Body of a rainproof electronics case, hung under a site robot's deck. Separate plates close its two ends, 3 mm in.

Datum: middle of the floor's underside; x across, y rearward.
- Deck members' undersides: z = 70; M8 at (±176,±125). Nothing below z = -10.
- Lid and gasket: 380 × 206 mm at z = 70; press-in M4 nuts, 5.4 mm, at x = ±55, ±165, y = ±95.
- M4 screws for units, 1.2 kg together: (-168,-10), (-84,54), (80,-54), (136,-18), (73,12), (103,32), (166,-14), (166,46), (-166,-62), (-86,-34).
- Board: press-in stand-offs, 4.2 mm, at x = -54, 46, y = -44, 36.
- Cable fittings at z = 45. Front, M12: x = -154, -124, -94, 64, 94, 124. Rear, M12: -100, -36; M16: -164, 40, 94, 138; M6: -130.
- Fuses changed from below through 18 × 40 mm at (166,16).
- Front and rear walls: 164 mm apart outside.
- 30 a year.

The case needs a floor, two walls full of fittings, and flanges that reach the deck members. One sheet folded four times gives all of these, with no seam along the length. At 30 a year a laser and a press brake need no tool of their own.

I use 2 mm 5052-H32, which takes the 2 mm inside bends and welds well to the end plates. The trough is 380 mm long and 70 mm high. Its flanges are 55 mm wide: they carry the gasket and lid next to the opening and still leave 12 mm outside the M8 holes' centres.

All holes are cut in the flat. Fitting holes are 0.4 mm over the thread, and the fuse window has 4 mm corners for a rubber cap. Powder coating follows the welding.

The model, in build123d:

```python
"""Control case."""

from functools import cache
from build123d import *

Y = Vector(0, 1, 0)
Z = Vector(0, 0, 1)
CLEAR = {2.5: 2.9, 3: 3.4, 4: 4.5, 5: 5.5, 6: 6.6, 8: 9, 10: 10.5}
CROSS_Y = (-305, -55, 55, 305)  # cross members under the deck plate
BEND_R = 2
CASE_W = 380
CASE_D = 164
CASE_H = 70
CASE_T = 2
CASE_FLANGE = 55
CASE_SCREW_X = 176
CASE_SCREW_Y = (CROSS_Y[1] - CROSS_Y[0]) / 2
CLINCH_D = 5.4
LID_SCREWS = [(x, y) for x in (-165, -55, 55, 165) for y in (-95, 95)]
CASE_SCREWS = [(x, y) for x in (-CASE_SCREW_X, CASE_SCREW_X) for y in (-CASE_SCREW_Y, CASE_SCREW_Y)]
GLAND_H = 45
FRONT_SOCKETS = {"receiver": -154, "sensor": -124, "scanner": -94, "head": 64, "tower": 94, "guide": 124}
REAR_GLANDS = {"bus": (-36, 12), "rear driver": (40, 16), "front driver": (94, 16), "battery": (138, 16)}
REAR_FITTINGS = {"Release switch": (-164, 16, "Stop button nut"), "Antenna": (-130, 6, "Antenna nut"), "Service socket": (-100, 12, "Gland nut M12")}
CASE_UNITS = {"Computer": ((-126, 22), (106, 86, 36), (42, 32)), "Converter": ((108, -36), (74, 56, 26), (28, 18)),
              "Contactor": ((88, 22), (44, 36, 34), (15, 10)), "Fuse block": ((166, 16), (26, 76, 20), (0, 30)),
              "Backup pack": ((-126, -48), (96, 44, 36), (40, 14))}
FUSE_WINDOW = (18, 40, 4)  # the fuses are changed from below, under a rubber cap
BOARD_AT = (-4, -4)
STANDOFF_D = 4.2
BOARD_HOLES = [(x, y) for x in (-50, 50) for y in (-40, 40)]


def at(point, z=Z, x=None):
    """A place whose z axis, and x axis if given, point those ways."""
    return Plane(Vector(point), x_dir=x, z_dir=z).location


def folded_section(plane, corners, bends):
    """A sheet's section from its sharp corners; bends: {corner's index: radius}."""
    with BuildSketch(plane) as sketch:
        Polygon(*corners, align=None)
        for k, radius in bends.items():
            fillet(sketch.vertices().sort_by_distance(corners[k])[0], radius)
    return sketch.sketch


def unit_screws(name):
    (x, y), _, (dx, dy) = CASE_UNITS[name]
    return [(x - dx, y - dy), (x + dx, y + dy)]


CASE_FLOOR_HOLES = {CLEAR[4]: [p for name in CASE_UNITS for p in unit_screws(name)], STANDOFF_D: [(BOARD_AT[0] + x, BOARD_AT[1] + y) for x, y in BOARD_HOLES]}
CASE_GLANDS = [(x, -1, 12) for x in FRONT_SOCKETS.values()] + [(x, 1, d) for x, d in REAR_GLANDS.values()]
CASE_WALL_HOLES = CASE_GLANDS + [(x, 1, d) for x, d, _ in REAR_FITTINGS.values()]
CASE_FLANGE_HOLES = {CLEAR[8]: CASE_SCREWS, CLINCH_D: LID_SCREWS}


def half_hat(plane):
    d, h, t, bend = CASE_D / 2, CASE_H, CASE_T, BEND_R + CASE_T
    corners = [(0, 0), (d, 0), (d, h - t), (d + CASE_FLANGE, h - t), (d + CASE_FLANGE, h), (d - t, h), (d - t, t), (0, t)]
    return folded_section(plane, corners, {1: bend, 2: BEND_R, 5: bend, 6: BEND_R})


@cache
def make_control_case():
    """A folded trough; its flanges carry the lid and hang under two cross members."""
    with BuildPart() as part:
        extrude(half_hat(Plane.YZ), CASE_W / 2, both=True)
        mirror(about=Plane.XZ)
        for height, holes in ((0, CASE_FLOOR_HOLES), (CASE_H, CASE_FLANGE_HOLES)):
            for size, spots in holes.items():
                with Locations(*[(x, y, height) for x, y in spots]):
                    Hole(size / 2, CASE_T)
        for x, side, size in CASE_WALL_HOLES:
            with Locations(at((x, side * CASE_D / 2, GLAND_H), Y)):
                Cylinder(size / 2 + 0.2, 3 * CASE_T, mode=Mode.SUBTRACT)
        with BuildSketch(), Locations(CASE_UNITS["Fuse block"][0]):
            RectangleRounded(*FUSE_WINDOW)
        extrude(amount=CASE_T, mode=Mode.SUBTRACT)
    return part.part


result = make_control_case()
```
